In a wire hoist a sprung roller presses the wire into a sheave. Two equal cheeks, one on each side of the roller, carry it. Design the cheek.

- Datum: the pivot. It turns on a flanged plain bush, 10 mm outside and 4.5 mm long under a 1 mm flange.
- Roller axle: M5 screw at x 36, y 0.
- Spring post: M5 screw at x 0, y 62. There a spring pulls each cheek with 100 N, nearly along +x.
- The sheave, 54 mm in radius, is centred at x 36, y −66.5 and must be cleared.
- A release cam pushes on the spring arm's +x edge at y 30. Shut, it stands at x 10.4 and must be cleared by 2 mm.
- Between the cheek's inner face and the pivot screw's shoulder there are 6.3 mm, bush flange included; leave some end play.
- Outdoors, wet; 80 a year.

The three axes make an L, so the cheek is a flat L cut by laser from 6061-T6 plate. The pivot is then reamed to 10 mm for the bush, and the two screw holes are drilled to 5.1 mm.

Thickness follows from the pivot screw: 6.3 mm less the 1 mm flange leaves 5.3 mm. A 5 mm plate keeps 0.3 mm of play on each side.

Both arms are 16 mm wide. The spring arm's edge then lies at x 8, 2.4 mm from the shut cam. The round end at the roller has a radius of 8 mm and stays 4.5 mm clear of the sheave.

Bending is greatest where the spring arm leaves the pivot boss: 100 N × 51 mm on a section of 5 x 16 mm gives 24 MPa, a tenth of the yield stress. The boss is 20 mm across to leave 5 mm of metal round the bush, and a 3 mm fillet eases the inner corner.

The model, in CadQuery:

```python
"""Pinch lever."""

import cadquery as cq

LEVER_T = 5
LEVER_R = 8
LEVER_ARMS = (36, 62)

LEVER_HOLE = 5.1

cheek = (
    cq.Workplane("XY")
    .center(LEVER_ARMS[0] / 2, 0)
    .slot2D(LEVER_ARMS[0] + 2 * LEVER_R, 2 * LEVER_R)
    .extrude(LEVER_T / 2, both=True)
)
spring_arm = (
    cq.Workplane("XY")
    .center(0, LEVER_ARMS[1] / 2)
    .slot2D(LEVER_ARMS[1] + 2 * LEVER_R, 2 * LEVER_R, 90)
    .extrude(LEVER_T / 2, both=True)
)
boss = cq.Workplane("XY").circle(LEVER_R + 2).extrude(LEVER_T / 2, both=True)

cheek = (
    cheek.union(spring_arm)
    .edges(cq.selectors.NearestToPointSelector((LEVER_R, LEVER_R, 0)))
    .fillet(3)
    .union(boss)
)

for d, at in ((10, (0, 0)), (LEVER_HOLE, (LEVER_ARMS[0], 0)), (LEVER_HOLE, (0, LEVER_ARMS[1]))):  # bush, roller's screw, spring's screw
    cheek = cheek.faces(">Z").workplane(origin=(0, 0, 0)).pushPoints([at]).hole(d)

result = cheek
```
